A spring clip on a microscope stage needs a pivot that carries its blade 8 mm above the stage and lets a finger swing it aside. The pivot turns in a 4.0 mm hole through 14 mm of painted cast aluminium. A 3.2 mm E-clip, 0.6 mm thick, goes on below the casting and must still fit if casting and paint together come out up to 0.8 mm over that 14 mm. On top sits a 0.61 mm blade, held by an M3 screw that reaches 4.4 mm below it. Lifting the blade pulls up with under 10 N, the stand is wiped with alcohol, and we need 10,000 a year.

This is a small round part with a close running fit, so it is turned from brass C360 bar, which cuts cleanly and takes nickel plating against the alcohol.

The stem is 3.95 mm, which leaves 0.05 mm in the hole: free to swing, with little wobble. Above the stage it steps up to 6 mm, and that shoulder carries the post on the casting. The 6 mm part is 8 mm high and sets the blade's level.

The E-clip's groove is 3.2 mm across and 0.7 mm wide. It starts 14.8 mm below the shoulder, so there is 0.8 mm of end room under a 14 mm casting. The stem runs on 1.5 mm past the groove to back up the clip, and ends in a 0.4 mm chamfer that finds the hole. The M3 thread is 6 mm deep, so the screw clamps the blade before it bottoms.

The part in OpenSCAD (millimetres):

```openscad
// Clip post.

$fn = 96;

BASE_H = 21;
RIB_Z = 7;
POST_D = 6;
POST_H = 8;
STEM_D = 3.95;
STEM_L = 17;
CLIP_TAP = 6;
// the groove for an E-clip under the base, with end room for a cast and coated boss
E_CLIP_D = 3.2;
E_CLIP_W = 0.7;
E_CLIP_Z = RIB_Z - BASE_H - 0.8;

eps = 0.01;

// A round piece from its half section (radius, z).
module turned(outline) {
    rotate_extrude()
        polygon(outline);
}

// A blind hole down from z = 0 with its drill point, and its thread at the major diameter.
module drilled(d, depth, tap, tap_depth) {
    turned([
        [0, eps],
        [tap / 2, eps],
        [tap / 2, -tap_depth],
        [d / 2, -tap_depth],
        [d / 2, -depth],
        [0, -depth - 0.3 * d]
    ]);
}

module make_ring(bore, outside, thickness) {
    turned([
        [bore / 2, 0],
        [outside / 2, 0],
        [outside / 2, thickness],
        [bore / 2, thickness]
    ]);
}

module post() {
    difference() {
        turned([
            [0, -STEM_L],
            [STEM_D / 2 - 0.4, -STEM_L],
            [STEM_D / 2, 0.4 - STEM_L],
            [STEM_D / 2, 0],
            [POST_D / 2, 0],
            [POST_D / 2, POST_H],
            [0, POST_H]
        ]);
        translate([0, 0, E_CLIP_Z - E_CLIP_W])
            make_ring(E_CLIP_D, POST_D, E_CLIP_W);
        translate([0, 0, POST_H])
            drilled(2.5, CLIP_TAP + 1.2, 3, CLIP_TAP);
    }
}

post();
```
